This short axle carries the driven middle wheel on one side of a sewer crawler and passes torque on to a gear train; 300 are needed a year. Measured outward from the gear case's floor, its neighbours are: a bevel wheel, 10 mm bore with a 3 mm keyway, from -15.9 to -5; a 15 x 24 x 5 bearing from -5 to 0; a spur gear with a 16 mm hexagon bore up to 8.3; a second such bearing from 10.3 to 15.3; a 15 x 24 x 7 lip seal from 16.2 to 23.2; and a wheel hub. The hub has a 30 degree cone, 15 mm across at 24.2, then a 12 mm hexagon to 35.7, and is held by an M8 screw reaching 13.2 mm into the axle. A fixed block starts at -18.8. Peak torque is 5 N m, and gritty sewage reaches the seal.

Torque comes in at one end and leaves at two places, in dirty water, so I turn the axle from 316 and grind the journals.

The 10 mm stub has a 3 mm key seat and a circlip groove just past the bevel wheel. At 5 N m the key pushes with 5/0.005 = 1 kN. The stub's shear is 16 x 5000/(pi x 10^3) = 25 MPa before the key seat is allowed for.

The spur gear slides on from the inner end over a 15.95 mm hexagon and stops against a collar. The collar ends at 10.2, 0.1 mm short of the outer bearing.

Grit would score bare stainless under the lips, so the seal's track is hard-chromed. It is ground to 14.9 mm and reaches 14.95 with 25 um of chrome, so the outer bearing still slips over it to its 15 mm journal.

The 30 degree cone drops to 13 mm. It seats the hub and also leads the seal's lips on. An 11.95 mm hexagon drives the wheel.

The model, in CadQuery:

```python
"""Drive axle."""

from math import cos, radians, tan
import cadquery as cq

TAP_DRILL = {2: 1.6, 2.5: 2.05, 3: 2.5, 4: 3.3, 5: 4.2, 6: 5, 8: 6.8, 10: 9, 12: 11, 20: 18.5}
RUN_OUT = {2.5: 1, 3: 1, 4: 1.5, 5: 1.5, 6: 2, 8: 2}  # thread past the screw, and drill past the thread
LEAD_IN = 0.4
PLAY = 0.05
B6802 = (15, 24, 5)
SIDE_X = 38
CASE_X = 27.8
WHEEL_X = 46
WHEEL_W = 20
DISC_T = 2.5
HUB_RECESS_H = 6
HUB_AF = 12
AXLE_TRACK_D, AXLE_TRACK_X = 14.9, 43.5  # the seal's track before its chrome; with it 14.95 (h11), so that the outer bearing slips over it
AXLE_NOSE_D, AXLE_CONE = 13, 30  # the cone leads the seal's lips on (ISO 6194) and seats the hub
TRAIN_W = 8
GEAR_AF = 16
GEAR_HUB_D = 17.5
BEVEL_BORE = 10
MOTOR_X = 2.5
KEY = 3
CIRCLIPS = {10: (1, 9.6, 3.3, 1.8, 1.5, 3, 2.4), 15: (1, 14.3, 3.6, 2.2, 1.7, 3.4, 3.3), 20: (1.2, 19, 4, 2.6, 2, 4, 3.6)}  # DIN 471


def turned(profile, z=0):
    """A solid about z through corners (radius, z)."""
    return cq.Workplane("XZ", origin=(0, 0, z)).polyline(profile).close().revolve(360, (0, 0), (0, 1))


def tapped(m, grip):
    """Blind thread for a screw that goes in by grip, with the point of a 140 degree drill."""
    thread, drill = grip + RUN_OUT[m], grip + 2 * RUN_OUT[m]
    r = TAP_DRILL[m] / 2
    return [(0, 0), (m / 2, 0), (m / 2, -thread), (r, -thread), (r, -drill), (0, -drill - r * tan(radians(20)))]


def around_hexagon(across_flats, z, height):
    """What is milled away to leave a hexagon."""
    return (
        cq.Workplane("XY", origin=(0, 0, z))
        .circle(GEAR_AF)
        .polygon(6, across_flats / cos(radians(30)))
        .extrude(height)
    )


HUB_FACE = WHEEL_W - DISC_T
AXLE_COLLAR = (TRAIN_W + 0.3, SIDE_X - CASE_X)
AXLE_CONE_START, AXLE_SHOULDER = (
    WHEEL_X + HUB_RECESS_H - CASE_X + (B6802[0] - d) / 2 / tan(radians(AXLE_CONE))
    for d in (AXLE_TRACK_D, AXLE_NOSE_D)
)
AXLE_END = WHEEL_X + HUB_FACE - 0.3 - CASE_X
BEVEL_TOE = MOTOR_X + 9.4 - CASE_X
AXLE_KEY = (BEVEL_TOE + 5.3, 8)  # middle and length
WHEEL_SCREW_GRIP = 13.5


def axle_profile():
    r, collar, track, nose, step = B6802[0] / 2, GEAR_HUB_D / 2, AXLE_TRACK_D / 2, AXLE_NOSE_D / 2, AXLE_TRACK_X - CASE_X
    stub, groove, end = BEVEL_BORE / 2 - 0.01, CIRCLIPS[10][1] / 2, BEVEL_TOE - 2.3
    return [
        (0, end), (stub - LEAD_IN, end), (stub, end + LEAD_IN),
        (stub, BEVEL_TOE - 1.1), (groove, BEVEL_TOE - 1.1), (groove, BEVEL_TOE), (stub, BEVEL_TOE),
        (stub, -B6802[2]), (r - LEAD_IN, -B6802[2]), (r, LEAD_IN - B6802[2]),
        (r, 0), (GEAR_AF / 2 + 0.5, 0), (GEAR_AF / 2 + 1, 0.5), (GEAR_AF / 2 + 1, AXLE_COLLAR[0] + 1),
        (collar, AXLE_COLLAR[0] + 1), (collar, AXLE_COLLAR[1]),
        (r, AXLE_COLLAR[1]), (r, step), (track, step), (track, AXLE_CONE_START),
        (nose, AXLE_SHOULDER), (nose, AXLE_END - 1.2), (nose - 1.2, AXLE_END), (0, AXLE_END),
    ]


key_seat = (
    cq.Workplane("YZ", origin=(BEVEL_BORE / 2 - 1.8, 0, AXLE_KEY[0]))
    .slot2D(AXLE_KEY[1], KEY, 90)
    .extrude(KEY)
)

shaft = (
    turned(axle_profile())
    .cut(around_hexagon(GEAR_AF - PLAY, 0, AXLE_COLLAR[0]))
    .cut(around_hexagon(HUB_AF - PLAY, AXLE_SHOULDER, WHEEL_W))
    .cut(turned(tapped(8, WHEEL_SCREW_GRIP), AXLE_END))
    .cut(key_seat)
)

result = shaft
```
